- One of two plates that carry a circuit breaker's spring mechanism between them.
- Datum: the handle's pivot; points are (up, forward) in mm. Sideways distances run outward from the plate's inner face.
- Pivot: a bush on an M5 screw driven in from outside; up to 500 N.
- Four cross pillars with 6 mm ends: (34.5, 32.5), loaded with 430 N; (-77, 4); (28.3, -0.7); (31, 12).
- Shafts turning in the housing, not to be touched: 19 mm at (-22, -38), 10 mm at (-62, -40). The plate is lowered over them from the front. The housing's saddles for them, right behind the plate, end 42.6 mm behind the pivot.
- Housing ledges 47.5 mm behind the pivot, at heights -46 and 35, reaching 19.7 mm outward, where a housing wall rises; M5 screws 12 mm outward.
- The handle's 8 mm cross pins must stop on the plate with their centres at (20, 39.2) and (-35.3, 23.2).
- The handle's yoke swings 3 mm outward.
- 6,000 a year.

The plate locates the handle's pivot and the four pillars, so I want all those holes in one blank. It is 2.5 mm S355, stamped, bent and zinc-plated, which leaves 0.5 mm to the swinging yoke.

Two feet, 14 mm wide, bend outward onto the ledges, where a driver reaches their screws from the front. The inner bend radius is one sheet thickness.

The shafts pass through notches open to the rear, so the riveted frame drops over them. The notches clear the shafts by 0.6 mm all round; the shafts then run in the housing only and do not bind on the steel.

The front edge has two steps that catch the handle's cross pins, which saves separate stops. Pillar ends are riveted in 6 mm holes. The pivot hole is tapped M5: 2.5 mm gives three turns of thread, and 500 N shears the screw's 14 mm² at only 35 MPa. The middle of the yoke's 2.5 mm sheet runs 1.75 mm off the plate, so the screw also bends, at up to 140 MPa in its 4 mm core if the clamped bush takes none of it; even a class 4.8 screw yields only at 340 MPa.

The part in CadQuery (millimetres):

```python
"""Left side plate.

x runs up and y forward from the handle's pivot. z is 0 midway between the two plates:
the inner face is at z = -26, and outward is -z.
"""

from math import atan2, cos, degrees, dist, radians, sin, tan
import cadquery as cq

HALF = 112.5
SCREW_HOLE = 5.3
SWING = 32
RESET = 3
THROW = 17
SHEET = 2.5
PIN = 8
PIN_END = 6
CROSSBAR = (-22, -38)
CROSSBAR_D = 19
TRIP_BAR = (-62, -40)
TRIP_BAR_D = 10
CRADLE_PIVOT, LATCH_PIVOT, RESET_PIN = (34.5, 32.5), (-77, 4), (-34, 25)
SPRING_LEAN = 5  # degrees: the handle's upper cross pin, below straight forward when OFF
FRAME_X = 26
FRAME_BACK = -42
FEET_U = (-46, 35)
FOOT_HALF = 7
FOOT_SCREW_X = 38
FOOT_END = 44.7
FRAME_PLAY = 0.6
FOOT_V = FRAME_BACK - 0.5 - 2 * SHEET
SPRING_R = 44
TOWER_U = 56
TOWER_TOP = 17


def turned(point, angle, about=(0, 0)):
    """The point turned about the origin, then moved to about."""
    c, s = cos(radians(angle)), sin(radians(angle))
    return (about[0] + c * point[0] - s * point[1], about[1] + s * point[0] + c * point[1], *point[2:])


def heading(a, b):
    return degrees(atan2(b[1] - a[1], b[0] - a[0]))


OPEN_STOP = turned((TOWER_U + 3, TOWER_TOP + PIN / 2), THROW, CROSSBAR)
CRADLE_STOP = (31, 12)
PILLARS = (CRADLE_PIVOT, LATCH_PIVOT, OPEN_STOP, CRADLE_STOP)


def notch(at, d):
    return [
        (at[0] - d / 2, FRAME_BACK, 1),
        (at[0] - d / 2, at[1] + d / 2, d / 2 - 0.1),
        (at[0] + d / 2, at[1] + d / 2, d / 2 - 0.1),
        (at[0] + d / 2, FRAME_BACK, 1),
    ]


def foot(u, end):
    return [
        (u - FOOT_HALF, FRAME_BACK, 0.5),
        (u - FOOT_HALF, end, 0),
        (u + FOOT_HALF, end, 0),
        (u + FOOT_HALF, FRAME_BACK, 0.5),
    ]


side_plate = [
    (-73, FRAME_BACK, 1.5),
    *notch(TRIP_BAR, TRIP_BAR_D + 2 * FRAME_PLAY),
    *foot(FEET_U[0], FOOT_V),
    *notch(CROSSBAR, CROSSBAR_D + 2 * FRAME_PLAY),
    *foot(FEET_U[1], FOOT_V),
    (47, FRAME_BACK, 2),
    (CRADLE_PIVOT[0] + 7.5, CRADLE_PIVOT[1] + 7, 6),
    (CRADLE_PIVOT[0] - 3, CRADLE_PIVOT[1] + 7, 6),
    *[turned(c, SPRING_LEAN - SWING) for c in ((PIN / 2, SPRING_R + 3, 1.5), (PIN / 2, SPRING_R - 6, 4))],
    (0, 34, 8),
    (-18, 28, 8),
    *[
        turned((dist((0, 0), RESET_PIN) + u, PIN / 2, r), heading((0, 0), RESET_PIN) + RESET)
        for u, r in ((-8, 4), (5, 1.5))
    ],
    (LATCH_PIVOT[0] - 7, LATCH_PIVOT[1] + 5, 6),
    (LATCH_PIVOT[0] - 7, -10, 8),
]


def profile(corners, plane="XY"):
    """A closed outline from corners (x, y, radius)."""
    outline = cq.Workplane(plane)
    points = [cq.Vector(x, y, 0) for x, y, _ in corners]
    for i, (x, y, r) in enumerate(corners):
        corner = points[i]
        back = (points[i - 1] - corner).normalized()
        ahead = (points(i + 1) if callable(points) else points[(i + 1) % len(points)]) - corner
        ahead = ahead.normalized()
        half = back.getAngle(ahead) / 2
        start = corner + back * (r / tan(half))
        outline = outline.lineTo(start.x, start.y) if i else outline.moveTo(start.x, start.y)
        if r:
            end = corner + ahead * (r / tan(half))
            middle = corner + (back + ahead).normalized() * (r / sin(half) - r)
            outline = outline.threePointArc((middle.x, middle.y), (end.x, end.y))
    return outline.close()


def holes(places, d):
    """Through holes along z."""
    return cq.Workplane("XY").pushPoints(places).circle(d / 2).extrude(HALF, both=True)


x = FRAME_X
section = [
    (60, -x, 0),
    (FOOT_V, -x, 2 * SHEET),
    (FOOT_V, -FOOT_END, 0),
    (FOOT_V + SHEET, -FOOT_END, 0),
    (FOOT_V + SHEET, -x - SHEET, SHEET),
    (60, -x - SHEET, 0),
]
foot_holes = (
    cq.Workplane("XZ", origin=(0, FOOT_V, 0))
    .pushPoints([(u, -FOOT_SCREW_X) for u in FEET_U])
    .circle(SCREW_HOLE / 2)
    .extrude(-SHEET)
)

result = (
    profile(section, "YZ")
    .extrude(90, both=True)
    .intersect(profile(side_plate).extrude(HALF, both=True))
    .cut(holes(PILLARS, PIN_END))
    .cut(holes([(0, 0)], 5))  # M5
    .cut(foot_holes)
)
```
